- Covers the kneecap between two padded cuffs, against knocks and rubbing. The knee bends from 0 to 130 degrees.
- Datum: the lower cuff's top edge, in front.
- The lower cuff is about 60 mm in radius inside, and leans 13 degrees forward against the leg. The panel may be sewn into it.
- On a straight leg the upper cuff's lower edge is 52 mm above the datum, with about 72 mm inside radius. It moves away as the knee bends, so nothing may tie the two together.
- It is worn over trousers, in heat and dust.
- 600 a year.

The gap over the kneecap opens as the knee bends, so a panel sewn to both cuffs would hold the leg back. This one is fixed to the lower cuff only: 14 mm of it lies inside that cuff, and its top is a loose tongue. The tongue reaches 60 mm up, which tucks it about 8 mm under the upper cuff on a straight leg, and it draws out as the knee bends.

Faced stretch cloth, 3 mm thick, pads the kneecap and gives with it. The panel wraps the knee at 52 mm radius, inside both cuffs.

It is 74 mm high. From 96 mm at the foot it widens to about 172 mm beside the kneecap, then narrows to the tongue. Two upright rows of stitches run 88 mm apart. The outline is laser-cut, and being symmetrical it serves both legs.

The model, in FreeCAD:

```python
"""Knee panel."""

import math
import FreeCAD as App
import Part
from FreeCAD import Vector

STITCH_W, STITCH_DEEP = 0.8, 0.3  # the dent that a row of stitches pulls into the cloth; the thread is left out
RUN = 8  # the straight between two rolls
KNEE_PANEL, KNEE_PANEL_R = 3, 52
KNEE_PANEL_HALF = [(52, 20, 8), (70, 44, 10), (88, 79, 4), (52, 84, 6), (42, 94, 8)]
KNEE_SEAM_U, KNEE_SEAM_V = 44, (26, 84)


def turn_at(u):
    """The angle, in radians, through which the panel has rolled at u."""
    return (u - RUN / 2) / KNEE_PANEL_R


def rolled(point, height):
    """Where a flat point lies on the rolled bend, at a height off the wearer."""
    angle, reach = turn_at(point.x), KNEE_PANEL_R + height
    return Vector(RUN / 2 + reach * math.sin(angle), point.y, reach * math.cos(angle) - KNEE_PANEL_R)


def rolled_curve(curve, height):
    """A line or arc of the flat pattern, rolled."""
    first, last = curve.FirstParameter, curve.LastParameter
    run = abs(curve.value(last).x - curve.value(first).x)
    steps = 2 * math.ceil(4 + 12 * run / KNEE_PANEL_R)
    points = [rolled(curve.value(first + (last - first) * k / steps), height) for k in range(steps + 1)]
    spline = Part.BSplineCurve()
    spline.interpolate(Points=points, Parameters=[float(k) for k in range(steps + 1)])
    return spline.toShape()


def rolled_block(vs, heights, start, angle):
    """A block between two heights, rolled from the start angle on through another angle, in degrees."""
    (v0, v1), (low, high) = vs, heights
    x = RUN / 2
    section = Part.Face(Part.makePolygon([
        Vector(x, v0, low), Vector(x, v1, low), Vector(x, v1, high), Vector(x, v0, high), Vector(x, v0, low)]))
    centre, axis = Vector(x, 0, -KNEE_PANEL_R), Vector(0, 1, 0)
    section.rotate(centre, axis, start)
    return section.revolve(centre, axis, angle)


def rim(pattern):
    """The lines and arcs of a pattern, in order."""
    points, turns = [Vector(u, v, 0) for u, v, _ in pattern], []
    for k, (point, (_, _, radius)) in enumerate(zip(points, pattern)):
        if not radius:
            turns.append((point, None, point))
            continue
        back, on = (points[k - 1] - point).normalize(), (points[k + 1] - point).normalize()
        half = back.getAngle(on) / 2
        reach, sag = radius / math.tan(half), radius * (1 / math.sin(half) - 1)
        turns.append((point + back * reach, point + (back + on).normalize() * sag, point + on * reach))
    curves = []
    for (first, middle, last), following in zip(turns, turns[1:]):
        if middle is not None:
            curves.append(Part.Arc(first, middle, last))
        curves.append(Part.LineSegment(last, following[0]))
    return curves


def make_knee_panel():
    """A guard that is sewn into the lower cuff only. Its tongue lies loose under the upper cuff, and draws out as the knee bends.
    Y runs up along the lower cuff from its mid-height, so the datum, its top edge, is at y = 34. Z runs forward from the panel's inner face."""
    bottom, top = KNEE_PANEL_HALF[0][1], KNEE_PANEL_HALF[-1][1]

    # the rolled half, parted from a larger block along its rim
    curves = rim([(0, bottom, 0), *KNEE_PANEL_HALF, (0, top, 0)])
    wires = [Part.Wire([rolled_curve(curve, height) for curve in curves]) for height in (-1, KNEE_PANEL + 1)]
    walls = Part.makeLoft(wires, False, True)
    block = rolled_block((bottom - 20, top + 20), (0, KNEE_PANEL), 0, 100)
    pieces, _ = block.generalFuse([walls])
    side = max(pieces.Solids, key=lambda solid: solid.BoundBox.YMin)

    # the row of stitches
    start = math.degrees(turn_at(KNEE_SEAM_U - STITCH_W / 2))
    angle = math.degrees(STITCH_W / KNEE_PANEL_R)
    side = side.cut(rolled_block(KNEE_SEAM_V, (KNEE_PANEL - STITCH_DEEP, KNEE_PANEL + 1), start, angle))

    middle = Part.makeBox(RUN, top - bottom, KNEE_PANEL, Vector(-RUN / 2, bottom, 0))
    return middle.fuse([side, side.mirror(Vector(0, 0, 0), Vector(1, 0, 0))])


result = make_knee_panel()
Part.show(result)
```
